An FPV camera needs a cheek on each side to hang from. The same piece should serve left and right, 10,000 a year.

Datum: the camera's tilt axis, x forward, z up. The camera is 19 mm wide, with an M2 thread 4.5 mm deep in each side on that axis. The pilot sets its tilt by hand and it must then stay put. The lens reaches 12.6 mm from the axis.

Below, at z -14, is the top of a 3 mm floor plate. It has a slot 7.96 mm long and 2.55 mm wide, with relieved corners, centred at x 0.2. Above, at z 11, a roof plate is screwed down on posts; its front edge is at x 3.2. One post, 5.3 mm across, stands beside the cheek at x -5.8 and leaves 2.85 mm between itself and the camera's side.

Side knocks in crashes are the main load. There is no room for brackets.

With no room for brackets, the two plates above and below have to hold this piece. It is routed from 2.5 mm woven carbon and epoxy sheet of at least 50 GPa, which leaves 0.35 mm to the post. Side knocks decide the material: phenolic laminate has about 7 GPa, so at this thickness it would bend some seven times as far. To be as stiff it would have to be about 4.8 mm thick, and the post leaves only 2.85 mm.

At the bottom an 8 mm tab presses into the slot with 0.04 mm of grip and goes 2.8 mm deep, so it doesn't show below the floor. At the top the edge stands at z 11.05, 0.05 mm above the posts, so screwing down the roof clamps the cheek. In front of the roof's edge it rises a little higher. Round cutter reliefs beside the tab and at that step let the square faces seat.

One 2.2 mm hole takes an M2 screw that is both pivot and clamp for the tilt.

The front runs out to a point 13 mm ahead of the axis. With the camera level, that is just beyond the lens. Tilted up 30°, the lens rim stands about 1 mm ahead of it.

The part in FreeCAD (millimetres):

```python
"""Camera plate. Drawn flat: x is forward, y is the height above the ground. The tilt axis is at (74.8, 20), the floor plate's top at y 6."""

import math
import FreeCAD as App
import Part
from FreeCAD import Vector

SIDES = (1, -1)
PLATE_T = 3
CHEEK_T = 2.5  # woven carbon and epoxy sheet, 50 GPa or more
WINDOW_R = 0.85
BOTTOM_Z = 3  # the floor plate's underside, above the ground
DECK_Z = BOTTOM_Z + PLATE_T
LONG_STANDOFF = 25
ROOF_Z = DECK_Z + LONG_STANDOFF
M2_HOLE = 2.2
CAMERA_X = 74.8
CAMERA_Z = 20
CHEEK_TOP = ROOF_Z + 0.05  # proud of the standoffs, so that the top plate's screws clamp the camera plates
CHEEK_EDGE = [(66.5, DECK_Z, 0.5), (83.3, DECK_Z, 0.5), (79.5, 11.5, 5), (80.5, 16.5, 3), (88.3, 21.5, 1), (87.5, 24, 4), (83.5, 29.5, 12), (78.2, 33.5, 0.5), (78.2, CHEEK_TOP, 0), (61, CHEEK_TOP, 0.5), (61, 24), (66.5, 15, 5)]
TAB_X = 75
TAB_L = 8
TAB_H = 2.8
CHEEK_EYE = (70.3, 19)


def rounded(points, radius=1.5):
    """A polygon with round corners: straights and tangent arcs."""
    corners = []
    for before, p, after in zip([points[-1], *points], points, [*points[1:], points[0]]):
        corner, r = Vector(*p[:2]), p[2] if len(p) > 2 else radius
        a, b = ((Vector(*q[:2]) - corner).normalize() for q in (before, after))
        half = a.getAngle(b) / 2
        back = r / math.tan(half)
        corners.append([corner + a * back, corner + (a + b).normalize() * (r / math.sin(half) - r), corner + b * back] if back > 0.01 else [corner])
    edges = []
    for c, d in zip(corners, [*corners[1:], corners[0]]):
        if len(c) == 3:
            edges.append(Part.Arc(*c).toShape())
        edges.append(Part.LineSegment(c[-1], d[0]).toShape())
    return Part.Face(Part.Wire(edges))


def relief(x, y, turn=0):
    """A half-round cutter above the line at y, or below it with a turn of 180."""
    half_round = Part.makeCylinder(WINDOW_R, CHEEK_T, Vector(0, 0, 0), Vector(0, 0, 1), 180)
    return half_round.rotated(Vector(0, 0, 0), Vector(0, 0, 1), turn).translated(Vector(x, y, 0))


def slot(length, width, height):
    """A slot along x, centred on the origin, with its overall length."""
    r = width / 2
    x = length / 2 - r
    wire = Part.Wire([
        Part.LineSegment(Vector(-x, -r, 0), Vector(x, -r, 0)).toShape(),
        Part.Arc(Vector(x, -r, 0), Vector(x + r, 0, 0), Vector(x, r, 0)).toShape(),
        Part.LineSegment(Vector(x, r, 0), Vector(-x, r, 0)).toShape(),
        Part.Arc(Vector(-x, r, 0), Vector(-x - r, 0, 0), Vector(-x, -r, 0)).toShape(),
    ])
    return Part.Face(wire).extrude(Vector(0, 0, height))


tab = [(TAB_X - TAB_L / 2, DECK_Z, 0), (TAB_X - TAB_L / 2, DECK_Z - TAB_H, 0.5), (TAB_X + TAB_L / 2, DECK_Z - TAB_H, 0.5), (TAB_X + TAB_L / 2, DECK_Z, 0)]
plate = rounded([CHEEK_EDGE[0], *tab, *CHEEK_EDGE[1:]]).extrude(Vector(0, 0, CHEEK_T))

# The cutter's reliefs let tab and shoulder seat
for s in SIDES:
    plate = plate.cut(relief(TAB_X + s * (TAB_L / 2 + WINDOW_R), DECK_Z))
plate = plate.cut(relief(CHEEK_EDGE[8][0] - WINDOW_R, CHEEK_TOP, 180))

eye = slot(6, 2, CHEEK_T).rotated(Vector(0, 0, 0), Vector(0, 0, 1), 100)
plate = plate.cut(eye.translated(Vector(*CHEEK_EYE, 0)))
plate = plate.cut(Part.makeCylinder(M2_HOLE / 2, CHEEK_T, Vector(CAMERA_X, CAMERA_Z, 0)))

result = plate
Part.show(result)
```
